Two of these parts, one on each side, carry the front axle of a small kit-built toy car ahead of its chassis. Positions run forward from the chassis frame's front face, at the height of the axle.

- At 0 mm: a blind socket in the frame, 8.2 mm deep, with a waist of 7.97 mm at 5 mm depth and a mouth of 8.7 mm.
- At 25 mm: the axle, 7.7 mm over its ribs, crosses the part and turns freely.
- At 45 mm: a peg, 8.12 mm at its root, enters from the inner side and holds a cross rod.
- At 50 mm: the rear face of the bumper, 10 mm thick, with a through hole like the socket.
- Both end joints are pushed together and pulled apart by a child, with less than 50 N.
- Other models need holes in the upright direction too, on the 10 mm grid.
- Load: 1.25 N at the bumper, when the car is lifted by it.
- Yearly need: 40,000.

Frame and bumper are 50 mm apart and both offer holes, so this becomes a 10 x 10 mm rail, 50 mm long, with a stud moulded on each end. Loose pegs would add two pieces per rail.

Each stud is 8 mm long, 8.18 mm at its root, hollow and slit across. It is 0.1 mm tight at the hole's waist. The slit lets its two halves spring, and I expect about 30 N to part it, still to be tested.

Three holes run across the car, 20 mm apart: one for the peg, one in the middle for the axle, one spare. Two upright holes sit between them. Taking turns in direction, the holes leave webs of about 2 mm at their thinnest, so I add no other core-outs. In the corners between the holes the plastic is up to 3.7 mm thick and may sink; the first mouldings must show that the holes keep their size there.

The axle runs straight in the 7.97 mm waist with about 0.27 mm of play. ABS does for that at a load near one newton. The part is moulded, with slides for the upright holes and the studs.

The part in CadQuery (millimetres):

```python
"""Nose rail. Three holes one way, two the other, and a stud on each end.
X runs rearward from the rail's middle, which lies 25 mm ahead of the frame's front face; Y is up and Z across the car."""

import cadquery as cq
from math import radians, tan

DRAFT, ROUND_DRAFT = 0.5, 0.8  # flat walls; cores and posts
SLOPE, ROUND_SLOPE = tan(radians(DRAFT)), tan(radians(ROUND_DRAFT))
LEAD_IN = 0.4
GRID = 10
MOUTH_D = 8.7
MOUTH_DEPTH = 0.5
HOLE_WAIST = 7.97  # where the draft ends; the moulds of holes, pegs and studs must be tuned to 0.01
PEG_BORE = 5.2
PEG_REACH = 8
STUD_D, STUD_DRAFT, SLIT_W = 8.18, 0.65, 1.4  # studs are 0.1 tight at the hole's waist and slit, so that they spring and a hand parts them with about 30 N
CROSS_HOLES = 5


def turned(*profile):
    """A round body about Z, from (radius, z) corners."""
    return cq.Workplane("XZ").polyline(profile).close().revolve(360, (0, 0, 0), (0, 1, 0))


def peg_hole():
    """The kit's through hole, with a mouth at each end."""
    waist, entry = GRID / 2, MOUTH_DEPTH + LEAD_IN
    step = [
        (MOUTH_D / 2, waist),
        (MOUTH_D / 2 - 0.02, waist - MOUTH_DEPTH),
        (HOLE_WAIST / 2 + (waist - entry) * ROUND_SLOPE, waist - entry),
    ]
    lower = [(r, -z) for r, z in reversed(step)]
    return turned((0, waist), *step, (HOLE_WAIST / 2, 0), *lower, (0, -waist))


def stud(d=STUD_D, reach=PEG_REACH):
    """A moulded-on peg of two spring jaws, up from z = 0 and rooted a little below it."""
    tip_r = d / 2 - (reach - LEAD_IN) * tan(radians(STUD_DRAFT))
    body = turned(
        (0, -0.2),
        (d / 2, -0.2),
        (tip_r, reach - LEAD_IN),
        (tip_r - LEAD_IN, reach),
        (PEG_BORE / 2, reach),
        (PEG_BORE / 2 - reach * ROUND_SLOPE, 0),
        (0, 0),
    )
    top, bottom = SLIT_W / 2, SLIT_W / 2 - (reach - LEAD_IN) * SLOPE
    slit = (
        cq.Workplane("XZ")
        .polyline([(-bottom, LEAD_IN), (bottom, LEAD_IN), (top, reach), (-top, reach)])
        .close()
        .extrude(d, both=True)
    )
    return body.cut(slit)


def bar(length, width):
    """The blank of a rod or frame, drafted both ways from its parting line."""
    half = cq.Workplane("XY").rect(length, width).extrude(GRID / 2, taper=DRAFT)
    return half.union(half.mirror("XY"))


def end_face(x, y=0):
    """The plane of a rod's or frame's end, looking out of it."""
    return cq.Plane(origin=(x, y, 0), xDir=(0, 1, 0), normal=(x, 0, 0))


length = CROSS_HOLES * GRID
part = bar(length, GRID)

hole = peg_hole()
for x in (-2 * GRID, 0, 2 * GRID):
    part = part.cut(hole.translate((x, 0, 0)))

cross_hole = hole.rotate((0, 0, 0), (1, 0, 0), 90)
for x in (-GRID, GRID):
    part = part.cut(cross_hole.translate((x, 0, 0)))

for x in (-length / 2, length / 2):
    part = part.union(cq.Workplane(obj=stud().val().moved(cq.Location(end_face(x)))))

result = part
```
